The face of a toy robot is a black visor with glowing dot eyes. Datum: the centre of its ball-shaped head, 23.8 mm in radius; z points forward and y up.

- The visor stands on a flat wall at z = 12.4, in a round opening of 36.95 mm.
- That wall has three recesses, 4.6 mm across and 1.6 mm deep, on a 15 mm radius at 45°, 135° and 270°. Screws of 2 × 6 mm come through them from inside the head.
- Eighteen light pipes with 2.35 mm tips come forward in six columns, at x = ±3, ±6.9 and ±10.8, and three rows, at y = 1.9, −1 and −3.9. Webs 0.95 mm wide join the three pipes of each column. Pipes and webs are made to end at the visor's outer surface. Allow for scatter between the mouldings.
- Behind it, two screw heads reach z = 17.3 at y = 7.3 and −9.3.
- It must withstand a fall on the face.
- 200,000 a year.

Glossy black ABS gives the look straight from the mould and is tough enough for a face that takes falls. The visor is a shallow dome of 30 mm radius with a 1.3 mm wall. It is 36.4 mm across, so it drops into the opening with about 0.3 mm all round. The dome peaks at z = 21.6 and clears the screw heads behind it. Its edge is rounded by 2 mm.

The eye holes are 2.8 mm, which gives the 2.35 mm tips 0.45 mm of play for scatter. At a row pitch of 2.9 mm only 0.1 mm of plastic would remain between the dots of a column, too thin to mould. I join them with a 1.4 mm slot, which also lets the 0.95 mm webs through, so each column is one opening. Between columns 1.1 mm remains.

Three bosses of 4.2 mm enter the wall's recesses, place the visor and take the screws from behind, so none shows. A flat 0.2 mm deep under the skirt hides the stub of the gate.

The part in build123d (millimetres):

```python
"""Visor."""

import math
import operator
from functools import reduce
from build123d import *

def tan(degrees):
    return math.tan(math.radians(degrees))


def polar(radius, degrees, about=(0, 0)):
    return about[0] + radius * math.cos(math.radians(degrees)), about[1] + radius * math.sin(math.radians(degrees))


SMALL_L = 6
SMALL_PILOT_D = 1.55
SMALL_BOSS_D = 4.2
SEAT = 1.4
LEAD_IN = 0.3
VISOR_R, FACE_Z, VISOR_TOP_Z, VISOR_DOME_R, VISOR_T = 18.2, 12.4, 21.6, 30, 1.3
EYE_H, EYE_DOT_D, EYE_ROW, EYE_BRIDGE = -1, 2.8, 2.9, 1.4
VISOR_FLAT = 0.2  # under the skirt, for the stub of its gate
EYE_COLUMNS = [way * (3 + 3.9 * column) for way in (-1, 1) for column in range(3)]
EYE_DOTS = [(x, EYE_H + EYE_ROW * row) for x in EYE_COLUMNS for row in (-1, 0, 1)]
VISOR_SCREWS, VISOR_BOSS_Z = [polar(15, angle) for angle in (45, 135, 270)], FACE_Z - 1.6


def post(at, d, z0, z1, draft=0.6):
    """A round post or hole along Z, `d` across at z0; the draft narrows it toward z1."""
    plane, length = Plane((*at, z0), x_dir=(1, 0, 0), z_dir=(0, 0, z1 - z0)), abs(z1 - z0)
    return Solid.make_cone(d / 2, d / 2 - length * tan(draft), length, plane) if draft else Solid.make_cylinder(d / 2, length, plane)


def outline(corners, z=0.0, inset=0.0):
    """A closed line through corners (x, y) or (x, y, radius), moved inward by `inset`."""
    points = [Vector(c[0], c[1], z) for c in corners]
    turn = math.copysign(1, sum(p.cross(q).Z for p, q in zip(points, points[1:] + points[:1])))
    stops = []
    for k, corner in enumerate(corners):
        before, after = (points[k] - points[k - 1]).normalized(), (points[(k + 1) % len(points)] - points[k]).normalized()
        point = points[k] + Vector(0, 0, turn).cross(before + after) * (inset / (1 + before.dot(after)))
        if len(corner) == 2:
            stops.append([point])
            continue
        half_turn = math.acos(before.dot(after)) / 2
        radius = max(corner[2] - inset * turn * math.copysign(1, before.cross(after).Z), 0.1)
        back = radius * math.tan(half_turn)
        stops.append([point - before * back, point + (after - before).normalized() * (radius / math.cos(half_turn) - radius), point + after * back])
    edges = []
    for here, following in zip(stops, stops[1:] + stops[:1]):
        edges += [Edge.make_three_point_arc(*here)] if len(here) == 3 else []
        edges.append(Edge.make_line(here[-1], following[0]))
    return Wire(edges)


def prism(corners, z0, z1, draft=0.6, inset=0.0):
    """A rib, pad or pocket along Z with that outline at z0; the draft narrows it toward z1."""
    if not draft:
        return Solid.extrude(Face(outline(corners, z0, inset)), (0, 0, z1 - z0))
    return Solid.make_loft([outline(corners, z0, inset), outline(corners, z1, inset + abs(z1 - z0) * tan(draft))], ruled=True)


def oblong(x0, x1, y0, y1, *radius):
    return [(x0, y0, *radius), (x1, y0, *radius), (x1, y1, *radius), (x0, y1, *radius)]


def turned(profile, at=(0, 0, 0), axis=(0, 0, 1)):
    """A body of revolution from corners (radius, along) or (radius, along, edge radius)."""
    plane = Plane(at, x_dir=(1, 0, 0) if axis[2] else (0, 0, 1), z_dir=axis)
    return Solid.revolve(Plane.XZ * Face(outline(profile)), 360, Axis.Z).moved(Location(plane))


def half_space(side):
    return Solid.make_box(400, 600, 100, Plane((-200, -200, 0 if side > 0 else -100)))


def within(features, middles, side):
    """Bosses and ribs, cut off where they reach the middle of their shell's wall."""
    with BuildPart() as trimmed:
        add(features)
        add(reduce(operator.sub, middles, half_space(side)), mode=Mode.SUBTRACT)
    return trimmed.part


def led_in(at, d, mouth, end, draft=0.0):
    """A hole along Z with a lead-in chamfer at its mouth."""
    depth = abs(end - mouth)
    return turned([(0, 0), (d / 2 + LEAD_IN, 0), (d / 2, LEAD_IN), (d / 2 - depth * tan(draft), depth), (0, depth)], (*at, mouth), (0, 0, math.copysign(1, end - mouth)))


def small_pilot(at, mouth, end):
    return led_in(at, SMALL_PILOT_D + 0.05, mouth, end, 0.6)


def dome_height(radius, wall=0.0):
    return VISOR_TOP_Z - VISOR_DOME_R + math.sqrt((VISOR_DOME_R - wall) ** 2 - radius ** 2)


def visor_body(wall=0.0):
    edge = VISOR_R - 0.05 - wall
    with BuildPart() as body:
        with BuildSketch(Plane.XZ) as half:
            with BuildLine():
                Polyline((0, VISOR_TOP_Z - wall), (0, FACE_Z - wall), (edge + 0.05, FACE_Z - wall), (edge, dome_height(edge, wall)))
                RadiusArc((edge, dome_height(edge, wall)), (0, VISOR_TOP_Z - wall), -VISOR_DOME_R + wall)
            make_face()
            fillet(half.vertices().sort_by(Axis.Y)[-2], 2 - wall)
        revolve(axis=Axis.Z)
    return body.part


def eye_columns(z0, z1, draft, play=0.0):
    """Three dots that run into each other, for each column of an eye."""
    half = (EYE_BRIDGE - play) / 2
    return [*(post(at, EYE_DOT_D - play, z0, z1, draft) for at in EYE_DOTS), *(prism(oblong(x - half, x + half, EYE_H - EYE_ROW, EYE_H + EYE_ROW), z0, z1, draft) for x in EYE_COLUMNS)]


with BuildPart() as visor:
    add(visor_body())
    add([visor_body(VISOR_T), *eye_columns(16, 25, 0), prism(oblong(-5, 5, -VISOR_R - 1, VISOR_FLAT - VISOR_R), FACE_Z, VISOR_TOP_Z, -1)], mode=Mode.SUBTRACT)
    add(within([post(at, SMALL_BOSS_D, VISOR_BOSS_Z, VISOR_TOP_Z, -0.6) for at in VISOR_SCREWS], [visor_body(VISOR_T / 2), post((0, 0), 2 * VISOR_R, 0, FACE_Z, 0)], 1))
    add([small_pilot(at, VISOR_BOSS_Z, VISOR_BOSS_Z - SEAT + SMALL_L + 0.5) for at in VISOR_SCREWS], mode=Mode.SUBTRACT)

result = visor.part
```
